- Where: in a pulse transformer, between two flat copper turns that lie one above the other around the core's middle limb.
- Datum: the limb's centre. The limb is 50 x 80 mm.
- Two bobbin tubes round the limb, 54.6 x 84.6 mm outside, reach 1.3 mm into it, one from below and one from above; their ends stay 0.4 mm apart.
- Each copper turn covers the area from 55.2 x 85.2 mm out to 97.2 x 127.2 mm.
- The core's outer limbs leave 25 mm free on each long side of the middle limb.
- A copper link, 3 mm thick and 22 mm across, joins the turns 77 mm from the centre on one short side. The turns must lie flat on both link and separator.
- Electrical: about 4.4 V between the turns.
- Force: up to 250 N squeezing it in a short circuit.
- Dipped in varnish with the coil; runs warm.
- 200 a year.

The voltage is low, so insulation is easy; what matters is a firm, even gap. The link sets that gap at 3 mm, and a 3 mm phenolic laminate sheet fills it. Sheet sold as 3 mm can be some 0.2 mm off, which would tilt the turns on the link or leave them loose, so it is ordered sanded to within 0.05 mm of the link's thickness. Over some 7,300 mm² the 250 N squeeze is only 0.03 MPa, and the sheet stands warmth and varnish.

The shape is a closed ring. Its opening of 55.2 x 85.2 mm goes over the ends of both bobbin tubes with 0.3 mm all round, so they centre it and no fastener is needed.

Outside it measures 98 x 128 mm with 24 mm corners. It thus stands 0.4 mm past the copper rings, which keeps their edges from meeting, and still clears the core's outer limbs by 1 mm and the link by 2 mm.

Both outlines are routed in one go from flat sheet, with a 4 mm cutter that fits the opening's 2.6 mm corners. A laser would char the edges, and char conducts.

The part in CadQuery (millimetres):

```python
"""Separator."""

import cadquery as cq

LIMB = 50
STACK = 80
BOBBIN_PLAY = 0.3
BOBBIN_WALL = 2
BOBBIN_RIM = 22
LINK_T = 3


def round_limb(gap):
    """The outline at that distance from the middle limb."""
    return cq.Sketch().rect(LIMB + 2 * gap, STACK + 2 * gap).vertices().fillet(gap)


def make_separator():
    inner = 2 * BOBBIN_PLAY + BOBBIN_WALL
    sheet = cq.Workplane("XY").placeSketch(round_limb(BOBBIN_RIM + BOBBIN_WALL)).extrude(LINK_T)
    window = cq.Workplane("XY").placeSketch(round_limb(inner)).extrude(LINK_T)
    return sheet.cut(window)


result = make_separator()
```
